Under a robot's arm, a hose with the cables of four motors needs a firm end point beside a power socket. The arm has an upright face with two M6 threads, 26 mm apart on a level line; their midpoint is the datum. A bought clamp block hangs below a level surface 32 mm under the datum. Its two M6 screws are 54 mm apart, parallel to the arm's face, with their middle 68 mm out from the face and 15 mm along it, to the left as one looks at the face. The socket screws in upright with an M16 x 1.5 thread, 40 mm out and 37 mm along, to the same side. The hose pulls down with up to 100 N as the elbow moves. A year's supply is 1000 pieces, for dry, dusty rooms.

An upright face and a level surface call for an angle. It is laser-cut from 4 mm S235, bent once and zinc-plated, which needs no tool of its own.

The upright leg is 44 mm high with two 6.6 mm holes. The level leg reaches 82 mm out, 14 mm beyond the clamp's screws. A width of 76 mm leaves 11 mm beside each of them. The inside of the bend has a 4 mm radius, equal to the thickness.

The M6 and M16 x 1.5 threads are tapped straight into the plate, so no nuts have to be held under the arm. Four millimetres give four turns of M6, enough for a clamp block.

The pull bends the plate most at the two screw holes: 100 N x 68 mm / 167 mm³ = 41 MPa, far below the steel's 235 MPa.

The model, in FreeCAD:

```python
"""Cable bracket. x runs along the arm's face, y out from it and z up; the datum, midway between the arm's two threads, is at (-15, 0, 32)."""

import math

import FreeCAD as App
import Part
from FreeCAD import Vector

X, Y, Z = Vector(1, 0, 0), Vector(0, 1, 0), Vector(0, 0, 1)
CLEAR = {3: 3.4, 4: 4.5, 5: 5.5, 6: 6.6, 8: 9, 10: 11, 12: 13.5, 16: 18, 20: 22}

HOLDER_SPOTS = [(0, 27), (0, -27)]
BRACKET_X, BRACKET_Z, BRACKET_SPOTS = 140, 22, [(-54, -112), (-54, -138)]
ANGLE_T, ANGLE_W, ANGLE_FOOT, ANGLE_LEG, ANGLE_HOLDER_Y = 4, 76, 44, 82, 68
ANGLE_TAPS = [(-v, ANGLE_HOLDER_Y + u, 6) for u, v in HOLDER_SPOTS]
TOOL_SOCKET_TAP = (22, 40, 16)
ANGLE_SPOTS = [(-v - BRACKET_X, -u - BRACKET_Z) for u, v in BRACKET_SPOTS]


def point(y, z):
    """A point of the profile, on the bracket's end face."""
    return Vector(-ANGLE_W / 2, y, z)


def line(a, b):
    return Part.LineSegment(point(*a), point(*b)).toShape()


def bend(radius):
    """A quarter arc of the bend, from its upright side to its flat side."""
    centre = 2 * ANGLE_T
    middle = centre - radius * math.sqrt(0.5)
    return Part.Arc(point(centre - radius, centre), point(middle, middle), point(centre, centre - radius)).toShape()


profile = Part.Wire([
    bend(2 * ANGLE_T),
    line((2 * ANGLE_T, 0), (ANGLE_LEG, 0)),
    line((ANGLE_LEG, 0), (ANGLE_LEG, ANGLE_T)),
    line((ANGLE_LEG, ANGLE_T), (2 * ANGLE_T, ANGLE_T)),
    bend(ANGLE_T),
    line((ANGLE_T, 2 * ANGLE_T), (ANGLE_T, ANGLE_FOOT)),
    line((ANGLE_T, ANGLE_FOOT), (0, ANGLE_FOOT)),
    line((0, ANGLE_FOOT), (0, 2 * ANGLE_T)),
])
angle = Part.Face(profile).extrude(X * ANGLE_W)

for x, z in ANGLE_SPOTS:
    angle = angle.cut(Part.makeCylinder(CLEAR[6] / 2, ANGLE_T + 2, Vector(x, -1, z), Y))
for x, y, d in [*ANGLE_TAPS, TOOL_SOCKET_TAP]:
    angle = angle.cut(Part.makeCylinder(d / 2, ANGLE_T + 2, Vector(x, y, -1), Z))

result = angle
Part.show(result)
```
